This is the floor plate of a small solar walking toy; we need 3,000 a year. Measure from the motor's axis on the plate's top face.

The motor stands on top: 6 mm boss, 12 mm shaft pointing down, two M2 threads 8.5 mm left and right. Two upright side plates, 1.8 to 2.2 mm thick with inner faces at 15 mm left and right, pass through from 13 mm ahead to 33 mm behind. Their shoulders rest on top from 16 mm ahead to 35.5 mm behind. A 15 mm spacer with M3 thread stands 20 mm behind.

The side plates carry an axle 7.1 mm ahead, which meshes with a worm on the motor. Your fits may shift that distance by 0.15 mm at most. Gear teeth reach to 5 mm below the top face. Moving link pins pass 21.3 mm from the middle. A tug on the roof can push up 13 N on the underside, 18 mm out. Outdoor summer use.

The deck is really the gauge for the worm mesh, so the fits come first. A 6.1 mm hole centres the motor's boss within 0.05 mm, and slots 0.15 mm longer than the side plates add 0.075 mm. That is 0.125 mm in all, which leaves the cutting only 0.025 mm of the 0.15 allowed. A laser is often 0.1 mm out, so the first deck's hole and slots are measured, and the cutting file corrected, before the rest are cut.

Everything is a flat outline, so it is laser-cut from 2 mm acrylic, which keeps its size outdoors. The slots are 2.3 mm wide to accept the thickest side plate. The underside lies 3 mm above the gear.

A width of 40 mm leaves 1.3 mm to the passing link pins. The plate reaches past the side plates' shoulders at both ends. The nose is bowed, and nose and tail are notched.

The tug's weakest place is the 2.85 mm strip outside each slot. The rest of the deck holds its ends, 46 mm apart, so in the thinnest sheet, 1.8 mm, 13 N at its middle gives 13 × 46 / 8 / (2.85 × 1.8² / 6) = 49 MPa, which acrylic bears for a short tug.

The part in FreeCAD (millimetres):

```python
"""Lower deck. z counts up from its underside, so the top face lies at z = 2; y runs to the rear."""

import FreeCAD as App
import Part
from FreeCAD import Vector

SHEET = 2  # all plates
SHEET_TOL = 0.2  # either way, extruded acrylic, ISO 7823-2; the slots take the thickest sheet
SLOT_PLAY = SHEET_TOL + 0.1
M3_HOLE = 3.2
M2_HOLE = 2.2
DECK_W = 40
DECK_TAIL = 38.5
DECK_CORNER = 2
INNER_CORNER = 0.8
TAIL_NOTCH_W, TAIL_NOTCH_Y = 18, 29.5
LOWER_NOSE, LOWER_CHEEK = -22.5, -17.5
NOSE_NOTCH_W, NOSE_NOTCH_Y = 16, -17.5
SPACER_Y = 20
PILOT_PLAY, KEEL_PLAY = 0.1, 0.15  # the lower deck locates the motor's boss, and the side plates fore and aft
SIDE_X = 15  # inner face
KEEL_FRONT, KEEL_REAR = -13, 33  # the part that passes through the lower deck
MOTOR_BOSS_D = 6
MOTOR_SCREW_X = 8.5
SIDES = RIGHT, LEFT = 1, -1


def corners(plate, *points):
    """The plate's upright edges nearest to these points."""
    upright = [e for e in plate.Edges if e.BoundBox.ZLength > SHEET / 2]
    return [min(upright, key=lambda e: e.CenterOfMass.distanceToPoint(Vector(x, y, SHEET / 2))) for x, y in points]


def deck_outline(nose, cheek, slot_front, slot_rear, end_play):
    """The deck's bowed nose, notched tail, the side plates' slots and the spacer's hole."""
    half, notch = DECK_W / 2, TAIL_NOTCH_W / 2
    bow = Part.Arc(Vector(-half, cheek, 0), Vector(0, nose, 0), Vector(half, cheek, 0)).toShape()
    rest = Part.makePolygon([Vector(x, y, 0) for x, y in (
        (half, cheek), (half, DECK_TAIL), (notch, DECK_TAIL), (notch, TAIL_NOTCH_Y), (-notch, TAIL_NOTCH_Y),
        (-notch, DECK_TAIL), (-half, DECK_TAIL), (-half, cheek))])
    plate = Part.Face(Part.Wire([bow] + rest.Edges)).extrude(Vector(0, 0, SHEET))
    plate = plate.makeFillet(DECK_CORNER, corners(plate, *[(s * x, y) for s in SIDES for x, y in ((half, cheek), (half, DECK_TAIL), (notch, DECK_TAIL))]))
    plate = plate.makeFillet(INNER_CORNER, corners(plate, *[(s * notch, TAIL_NOTCH_Y) for s in SIDES]))
    slot_w, slot_l = SHEET + SLOT_PLAY, slot_rear - slot_front + end_play
    for s in SIDES:
        corner = Vector(s * (SIDE_X + SHEET / 2) - slot_w / 2, (slot_front + slot_rear - slot_l) / 2, 0)
        plate = plate.cut(Part.makeBox(slot_w, slot_l, SHEET, corner))
    return plate.cut(Part.makeCylinder(M3_HOLE / 2, SHEET, Vector(0, SPACER_Y, 0)))


deck = deck_outline(LOWER_NOSE, LOWER_CHEEK, KEEL_FRONT, KEEL_REAR, KEEL_PLAY)
deck = deck.cut(Part.makeBox(NOSE_NOTCH_W, DECK_W, SHEET, Vector(-NOSE_NOTCH_W / 2, NOSE_NOTCH_Y - DECK_W, 0)))
deck = deck.makeFillet(INNER_CORNER, corners(deck, *[(s * NOSE_NOTCH_W / 2, y) for s in SIDES for y in (NOSE_NOTCH_Y, LOWER_NOSE)]))
deck = deck.cut(Part.makeCylinder((MOTOR_BOSS_D + PILOT_PLAY) / 2, SHEET))  # centres the motor's boss
for s in SIDES:
    deck = deck.cut(Part.makeCylinder(M2_HOLE / 2, SHEET, Vector(s * MOTOR_SCREW_X, 0, 0)))

result = deck
Part.show(result)
```
